Needed: the back of the thumb's last stretch on an air-driven exercise glove, 20,000 a year. A bellows lies along it and bends the thumb.

Datum: the middle of the seam with the piece behind, y toward the tip.

- The seam is 30 mm wide; the cloth behind is 2 mm thick.
- Bellows holders sit on pairs of 3 mm pegs, 6 mm apart across the thumb. The pairs are centred at (-0.8, 5), turned 7° clockwise, and at (0, 18.5), (0, 32.5) and (0, 38.5).
- The last holder covers 16.5 mm of width from y = 29 to 43.
- A pocket for the thumb is sewn on underneath, all round the free edge and 2.5 mm inside it, before the holders go on.
- The bellows pushes with up to 16 N. The panel must bend between the holders and not stretch out of shape at the pegs.

Between the holders the cloth is the hinge, so this stays a plain flat panel of 2 mm faced foam fabric. It is cut on a steel-rule die that also punches the eight peg holes. One stroke fixes the holders' spacing, which the bellows needs.

The width stays at 30 mm from the seam for 33 mm, then closes in a half circle of 15 mm radius. A round end lets the pocket be sewn on in one continuous row, without a corner to turn.

The panel is 48 mm long. On the centre line that leaves 5 mm in front of the last holder for the pocket's sewing edge. At the holder's front corners the round end leaves only 15 - √(8.25² + 10²) = 2.0 mm, so the row of stitches, 2.5 mm in, runs under them by about 0.5 mm. The pocket must therefore be sewn on before that holder is pressed onto its pegs; afterwards the needle would strike it. Across the 30 mm seam the bellows' push comes to 16 / 30 = 0.5 N/mm.

The part in CadQuery (millimetres):

```python
"""Thumb tip panel."""

import cadquery as cq

CLOTH = 2
PITCH = 13.5  # from clip to clip
BOW = 7  # by which a fold group gives sideways where its digit curves
DIGITS = {
    "Thumb": dict(base=(-10.5, 45.5), heading=-7, bows=(1, 1, 1, 1, 1, 0), width=30, reach=16),
}
SEAM = 5  # a finger's seams lie this far past their clips, the thumb's as far before
PEG_D = 3
PEG_PITCH = 6
SEAT_PLATES = (0.5, 0.5 + PEG_PITCH)
TIP_HOLDERS = 3  # two clips and the tip seat


def pos(x, y):
    return cq.Location((x, y, 0))


def turn(angle):
    return cq.Location((0, 0, 0), (0, 0, 1), angle)


def stations(digit):
    """Collar, clips and tip seat in the digit's plane, each square to the bellows there."""
    places = [pos(*DIGITS[digit]["base"]) * turn(DIGITS[digit]["heading"])]
    for bow in DIGITS[digit]["bows"]:
        half = turn(bow * BOW / 2)
        places.append(places[-1] * half * pos(0, PITCH) * half)
    return places


def tip_start(digit):
    """Where the digit's tip panel starts, in the digit's plane."""
    return stations(digit)[-1] * pos(0, -SEAM - 2 * PITCH)


def peg_holes(digit):
    """Where the tip panel is punched, seen from its start. A clip has one backing plate, the tip seat has two."""
    frame = tip_start(digit).inverse
    rows = [(0,)] * (TIP_HOLDERS - 1) + [SEAT_PLATES]
    return [
        (frame * place * pos(side * PEG_PITCH / 2, y)).toTuple()[0][:2]
        for place, row in zip(stations(digit)[-TIP_HOLDERS:], rows)
        for y in row
        for side in (-1, 1)
    ]


def tip_straight(digit):
    """From the last seam to the centre of the round end."""
    return 2 * PITCH + SEAM + DIGITS[digit]["reach"] - DIGITS[digit]["width"] / 2


digit = "Thumb"
half, straight = DIGITS[digit]["width"] / 2, tip_straight(digit)

panel = (
    cq.Workplane("XY")
    .moveTo(-half, 0)
    .lineTo(-half, straight)
    .threePointArc((0, straight + half), (half, straight))
    .lineTo(half, 0)
    .close()
    .extrude(-CLOTH)
)
pegs = cq.Workplane("XY").pushPoints(peg_holes(digit)).circle(PEG_D / 2).extrude(-CLOTH)

result = panel.cut(pegs)
```
